An air cylinder pushes and pulls a carriage that runs on its own guides. The two lines never agree exactly, so this part joins them and lets them differ by 1 mm in any direction across the axis.

- Cylinder rod: M8 thread, 21 mm long, locked by a thin nut 13 mm across flats and 4 mm high behind the part.
- Carriage: a pocket 25 mm wide, 19 mm high and 4.3 mm deep, with 4.5 mm corner radii and a clearance hole for the rod's tip in its floor.
- A steel keeper 3 mm thick closes the pocket. Its hole is 15 mm, centred on the pocket.
- The nut must not touch the keeper, and the part must not spin while the nut is tightened.
- Force: 188 N pushing, 158 N pulling, if the air regulator fails.
- Little lost motion along the axis. Ten a year.

The part is a flange caught in the pocket, with a neck that comes out through the keeper. Brass slides well on steel and aluminium and turns easily, so it is turned from bar and tapped M8 right through.

The flange is 22 mm across and 4 mm thick, which leaves 0.3 mm along the axis. Two flats 16 mm apart fit the pocket's 19 mm height. Together with the 12 mm neck in the 15 mm hole, this gives 1.5 mm of play every way, more than the 1 mm asked. The flats also meet the pocket's walls when the nut is tightened, so no spanner has to reach in.

The bush is 8 mm long. Its neck ends 0.7 to 1 mm beyond the keeper, and the lock nut bears on the neck alone. When pulling, the flange has about 141 mm² on the keeper, so 158 N makes 1.1 MPa.

CAD program (FreeCAD, mm):

```python
"""Floating bush."""

import math

import FreeCAD as App
import Part
from FreeCAD import Vector

EDGE = 0.5
PISTON_ROD_D = 8
FLOAT_D = 22
FLOAT_T = 4
FLOAT_NECK = 12
FLOAT_L = 8
FLOAT_AF = 16

# Round flange with two flats
r = FLOAT_D / 2
y = FLOAT_AF / 2
x = math.sqrt(r**2 - y**2)
outline = Part.Wire([
    Part.Arc(Vector(x, -y, 0), Vector(r, 0, 0), Vector(x, y, 0)).toShape(),
    Part.makeLine(Vector(x, y, 0), Vector(-x, y, 0)),
    Part.Arc(Vector(-x, y, 0), Vector(-r, 0, 0), Vector(-x, -y, 0)).toShape(),
    Part.makeLine(Vector(-x, -y, 0), Vector(x, -y, 0)),
])
flange = Part.Face(outline).extrude(Vector(0, 0, FLOAT_T))

# Neck, chamfered at its top rim
neck = Part.makeCylinder(FLOAT_NECK / 2, FLOAT_L - FLOAT_T, Vector(0, 0, FLOAT_T))
bush = flange.fuse(neck).removeSplitter()
rim = [e for e in bush.Edges if e.BoundBox.ZMin > FLOAT_L - 0.01]
bush = bush.makeChamfer(EDGE, rim)

# Bore for the piston rod
bush = bush.cut(Part.makeCylinder(PISTON_ROD_D / 2, FLOAT_L))

result = bush
Part.show(result)
```
